We need a piece that lets a soldering iron's bracket slide along a bar and tilt. The bar is 22 mm high and 8 mm thick, with a 4.5 mm slot along its middle; one M4 × 16 screw comes through it from behind. In front of your piece lies the bracket's tilt plate, 6 mm thick. It turns about an 8 mm hole, and two M4 × 12 screws pass through its arc slots at 12.5 mm radius, level with the hole. The iron hangs 35 mm in front of the tilt plate's rear face and loads it with up to 32 N. The setting must hold while the bar spins at 600°/s. Neighbouring brackets allow 44 mm across; the screw heads on the bar's front, which begin 20.5 mm from your piece's axis, allow 41 mm. Users adjust it by hand, near flux. Quantity: 600 a year.

Tilting calls for a round pivot and sliding for a straight guide, so the seat is a turned disc with a groove milled across its back. It is 6061-T6, anodised.

The disc is 38 mm across and clears the screw heads on the bar by 1.5 mm. The groove is 22.2 mm wide and 2 mm deep, and fits over the bar with 0.1 mm to each side. It stops the seat turning, so one screw is enough. With the iron 45 mm ahead of the bar, the screw sees about 32 × 45 / 11 = 130 N, little for M4.

In front a 7.95 mm spigot, 5 mm long, enters the tilt plate but ends 1 mm below its front face, so nothing stands out there. The body is 10 mm thick. The tilt screws use 6 mm of thread and never reach the bar. The central thread is 9.5 mm deep, and its drilled end runs on into the spigot, so the disc need not be thicker.

CAD program (build123d, mm):

```python
"""Bracket seat. Slides along the crossbar; the tilt plate turns on its spigot."""

import math
from functools import cache
from build123d import *

Y = Vector(0, 1, 0)
CUT = Mode.SUBTRACT


def grid(xs, ys, zs):
    """Every point that the given values make; each may be one number or several."""
    xs, ys, zs = (v if isinstance(v, (list, tuple)) else [v] for v in (xs, ys, zs))
    return [Vector(x, y, z) for x in xs for y in ys for z in zs]


def both(half, middle=0):
    return [middle - half, middle + half]


PITCH = {3: 0.5, 4: 0.7, 5: 0.8, 6: 1.0, 8: 1.25}
TAP_DRILL = {3: 2.5, 4: 3.3, 5: 4.2, 6: 5.0, 8: 6.8}
BAR_H = 22
TILT_T = 6
SEAT_D = 38
SEAT_T = 10
SEAT_LIP = 2
TILT_R = 12.5
SPIGOT_D = 8


def block(xs, ys, zs, mode=Mode.ADD):
    """A box between its faces."""
    with Locations((min(xs), min(ys), min(zs))):
        Box(abs(xs[1] - xs[0]), abs(ys[1] - ys[0]), abs(zs[1] - zs[0]), align=Align.MIN, mode=mode)


def facing(points, way):
    """A place at each point, whose -z runs along way."""
    return [Plane(origin=p, z_dir=-Vector(way)).location for p in points]


def rounds(points, way, d, length, mode=Mode.ADD):
    """A cylinder from each point along way."""
    with Locations(*facing(points, way)):
        Cylinder(d / 2, length, align=(Align.CENTER, Align.CENTER, Align.MAX), mode=mode)


def outline(corners, plane=Plane.XY):
    """A closed sketch through corners (u, v) or (u, v, radius)."""
    with BuildSketch(plane) as sketch:
        Polygon(*[c[:2] for c in corners], align=None)
        for radius in sorted({c[2] for c in corners if len(c) > 2}):
            at = [c[:2] for c in corners if c[2:] == (radius,)]
            fillet([v for v in sketch.vertices() if any(math.dist((v.X, v.Y), c) < 1e-4 for c in at)], radius)
    return sketch.sketch


def turned(corners, mode=Mode.ADD):
    """An outline of (radius, z), revolved about z."""
    revolve(outline(corners, Plane.XZ), Axis.Z, mode=mode)


@cache
def stepped(steps):
    with BuildPart() as tool:
        turned([(0, 0), *[(d / 2, -depth) for d, depth in steps], *([(0, -steps[-1][1])] if steps[-1][0] else [])])
    return tool.part


def holes(points, way, *steps):
    """Holes whose wall runs through steps of (diameter, depth)."""
    tool = stepped(steps)
    with Locations(*facing(points, way)):
        add(tool, mode=CUT)


def drill(points, way, d, depth):
    rounds(points, way, d, depth, CUT)


def tap_through(points, way, m, depth):
    drill(points, way, m, depth)


def tap(points, way, m, grip):
    """Blind threads for screws that go grip deep, with the tap drill's run-on and point."""
    thread = math.ceil(2 * (grip + 1.5 * PITCH[m])) / 2
    core, pilot = TAP_DRILL[m], thread + 2 * PITCH[m]
    holes(points, way, (m, 0), (m, thread), (core, thread), (core, pilot), (0, pilot + 0.3 * core))


TILT_SCREWS = grid(both(TILT_R), 0, 0)

with BuildPart() as seat:
    rounds([(0, 0, 0)], Y, SEAT_D, SEAT_T + SEAT_LIP)
    rounds([(0, 0, 0)], -Y, SPIGOT_D - 0.05, TILT_T - 1)
    block(both(SEAT_D), (SEAT_T, SEAT_T + SEAT_LIP), both(BAR_H / 2 + 0.1), CUT)
    tap_through(TILT_SCREWS, Y, 4, SEAT_T)
    tap([(0, SEAT_T, 0)], -Y, 4, 8)

result = seat.part
```
